- Gives three busbar bushings a flat face to seal on, inside the side wall of a gas tank.
- Datum: the middle bushing's axis.
- Wall: 3 mm stainless steel with three 78 mm holes in a row, 115 mm apart. Other parts are welded round the same holes outside.
- Bushings: 104 mm flanges, pressed on from inside the tank. Each has an O-ring in a groove from 85 to 93 mm in diameter.
- Eight M8 studs with 14 mm shoulders stand on the pad and clamp the flanges: 57.5 and 160 mm either side of the datum along the row, 56 mm above and below it.
- Room: a stiffener that stands 25 mm off the wall begins 73 mm below the row, the tank's roof 85 mm above it.
- Gas at 0.5 bar inside, air in the holes. Tight for 30 years.
- Needed: 1,200 a year.

An O-ring needs a flat face, and a 3 mm wall with welds round its holes on the outside won't stay flat enough. A separate 4 mm plate carries the seals and the studs instead. It is stainless 304, so that it can be welded to the wall, and laser cut, since it is one flat outline with three holes.

All three bushings share one plate. Gas could creep behind it to the holes, so its rim is seam welded all round: one continuous seam, with 8 mm corner radii that the torch can follow.

The size follows the studs. The plate is 344 × 136 mm, with its edge 12 mm beyond their centres. That leaves 5 mm outside the shoulders for the seam, and 5 mm to the stiffener below. A torch doesn't fit into that gap, 25 mm deep, so the pad must be welded in before the stiffener.

The holes are 78 mm, the same as the wall's. Inside each O-ring groove 3.5 mm of flat face remains.

CAD program (CadQuery, mm):

```python
"""Port pad."""

import cadquery as cq

PORT_PITCH = 115
PORT_HOLE = 78
PAD_T = 4  # flat sealing pads, seam welded to the walls
PORT_STUDS = [(u, v) for u in (-160, -57.5, 57.5, 160) for v in (-56, 56)]

studs = PORT_STUDS
pitch = PORT_PITCH
bore = PORT_HOLE
thick = PAD_T

wide, high = (2 * max(p[i] for p in studs) + 24 for i in (0, 1))
plate = (
    cq.Workplane("XY")
    .rect(wide, high)
    .extrude(thick)
    .edges("|Z")
    .fillet(8)
    .faces(">Z")
    .workplane(origin=(0, 0, 0))
    .pushPoints([(i * pitch, 0) for i in (-1, 0, 1)])
    .hole(bore)
)

result = plate
```
